Along the leading edge of the right wing panel two 0.8 mm plywood skins meet edge to edge, with a gap of 0.2 mm. Butted like that, they would split at the first knock. Please design something inside the nose that ties them together.

Measured outboard from the panel's root face, the root rib ends at 6 mm and the outermost rib begins at 910 mm. The leading edge is swept 27° and straight. The four ribs between leave the nose free for 10.4 mm behind the leading edge, measured square to it. At 10 mm behind the edge the wing is 31 mm thick at the inner end and 24 mm at the outer end, rounded in front.

The part goes into the lower skin before the upper one closes the panel, so nobody can clamp it afterwards. The nose warms by 40 K in the sun. 150 a year, and light.

Two edges of 0.8 mm have almost no glue area. A channel that fits inside the nose and reaches 10 mm back on both skins gives each a proper lap. It ends just ahead of the ribs, so it runs unbroken for 1,002 mm.

It has to fit the skins closely, since nothing clamps it. Vacuum forming in ASA, nose up over a simple form, gives that shape, and the shallow channel leaves the form easily. The outside lies 0.15 mm inside the skins, which is the glue line.

The wall is only 0.5 mm, because the strip joins the skins and doesn't carry the wing's bending. Thin is also right for the heat: ASA wants to grow 0.36% at 40 K, and the glued skins hold it at about 2,200 MPa × 0.0036 = 8 MPa. The strip stays unpainted inside the wing.

The part in CadQuery (millimetres):

```python
"""Right nose strip. The origin lies on the wing's leading edge, 15 outboard of the panel's root face;
the strip runs outboard from there along -X, with Y up and Z forward."""

import math
import cadquery as cq

APEX, ROOT_TE = 207, 763                # leading and trailing edge on the centre line
LE_SWEEP, TE_SWEEP = 27, 17.7
JOINT, TIP = 482, 1403                  # half spans to the panel joint and to the fin
WEDGE, TE_HALF = 0.115, 1.0             # slope and edge of the section's straight rear part
CREST = {1: 0.45, -1: 0.7}              # share of the chord that is curved, above and below
SKIN = 0.8
BOND = 0.15
NOSE_STRIP_X, NOSE_STRIP, NOSE_STRIP_T = (497, 1390), 10, 0.5
SIDES = (1, -1)                         # upper and lower


def sin(angle):
    return math.sin(math.radians(angle))


def cos(angle):
    return math.cos(math.radians(angle))


def tan(angle):
    return math.tan(math.radians(angle))


def lead(x):
    return APEX + abs(x) * tan(LE_SWEEP)


def trail(x):
    return ROOT_TE + abs(x) * tan(TE_SWEEP)


def foil(x, side, u, inset):
    """A point (y, height) of the wing section's curved part, from the nose (u = 0) to its end (u = 1), inset from the outside."""
    chord = trail(x) - lead(x)

    def outside(u):
        share = CREST[side] * (1 - cos(90 * u))
        return lead(x) + share * chord, (WEDGE * chord * (1 - share) + TE_HALF) * sin(90 * u)

    (y, h), (y0, h0), (y1, h1) = outside(u), outside(u - 1e-5), outside(u + 1e-5)
    step = math.hypot(y1 - y0, h1 - h0)
    inset *= math.hypot(1, tan(LE_SWEEP) * (h1 - h0) / step)
    return y + inset * (h1 - h0) / step, h - inset * (y1 - y0) / step


def curve(points):
    return cq.Edge.makeSpline(points, parameters=list(range(len(points))))


def nose_section(x, inset):
    upper, lower = [
        [cq.Vector(x, y, side * h) for y, h in (foil(x, side, k / 20, inset) for k in range(13))]
        for side in SIDES
    ]
    return cq.Wire.assembleEdges([curve(upper), cq.Edge.makeLine(upper[-1], lower[-1]), curve(lower)])


def nose_body(inset, start, end):
    """The wing's nose alone, inset from the outside."""
    return cq.Solid.makeLoft([nose_section(start, inset), nose_section(end, inset)], True)


def edge_place(x):
    """A point of the leading edge: x along it, y up, z forward."""
    return cq.Location(cq.Plane(
        origin=(x, lead(x), 0),
        xDir=(cos(LE_SWEEP), sin(LE_SWEEP), 0),
        normal=(sin(LE_SWEEP), -cos(LE_SWEEP), 0),
    ))


def nose_strip_body(inset):
    body = nose_body(inset, JOINT - 15, TIP + 10)
    return cq.Workplane(obj=body.moved(edge_place(NOSE_STRIP_X[0]).inverse))


def make_left_nose_strip():
    """Lies inside the leading edge and laps the seam; on both skins it reaches back to 10 behind the edge."""
    outside, inside = nose_strip_body(SKIN + BOND), nose_strip_body(SKIN + BOND + NOSE_STRIP_T)
    length = (NOSE_STRIP_X[1] - NOSE_STRIP_X[0]) / cos(LE_SWEEP)
    reach = (
        cq.Workplane("XY")
        .box(length, 100, NOSE_STRIP + 10, centered=(False, True, False))
        .translate((0, 0, -NOSE_STRIP))
    )
    return outside.intersect(reach).cut(inside)


result = make_left_nose_strip().mirror("YZ")
```
